A drone's 2 kg battery slides into a sleeve from the rear, and a strap across its tail keeps it there. The strap alone would leave a gap and let the pack knock to and fro. We need a piece to fill that gap.

Datum: lower edge of the pack's tail face, at its middle. The face is 77 mm wide and 67 mm high, with corners of 4 mm radius. The strap is 16 mm wide, runs level 10.4 mm behind the face, and has its centre 11.5 mm up. The battery lead comes out 34 mm up and must stay free. The sleeve's floor is 4 mm below the pack.

Worst load is the pack's whole weight, 20 N, with the nose pointing straight up. The strap is undone after every flight, and the piece shouldn't get lost. Some spray reaches it. 1,500 a year.

Closed-cell foam suits this: it stays springy, soaks up little spray, and needs only a rule die.

The pad is 12 mm thick for a gap of 10.4 mm. Closing the strap squeezes it by 1.6 mm, which takes out the play and leaves something for packs of slightly different length.

It is 66 mm long, within the 69 mm flat between the pack's rounded corners. At 24 mm high it stands 4 mm past the strap on both sides, and its upper edge, 23.5 mm up, stays clear of the lead at 34 mm. The lower edge is 3.5 mm off the sleeve's floor.

Under the strap itself, 20 N on 16 x 66 mm is 19 kPa. The pad is stuck to the strap, so both come away together when the pack is changed.

The part in CadQuery (millimetres):

```python
"""Battery pad. The origin is the middle of the face that sticks to the strap,
10.4 mm behind the brief's datum and 11.5 mm above it; x points down, z towards the pack."""

import cadquery as cq

PAD_T = 12


def make_battery_pad():
    return (
        cq.Workplane("XY")
        .rect(24, 66)
        .extrude(PAD_T)
        .edges("|Z")
        .fillet(4)
    )


result = make_battery_pad()
```
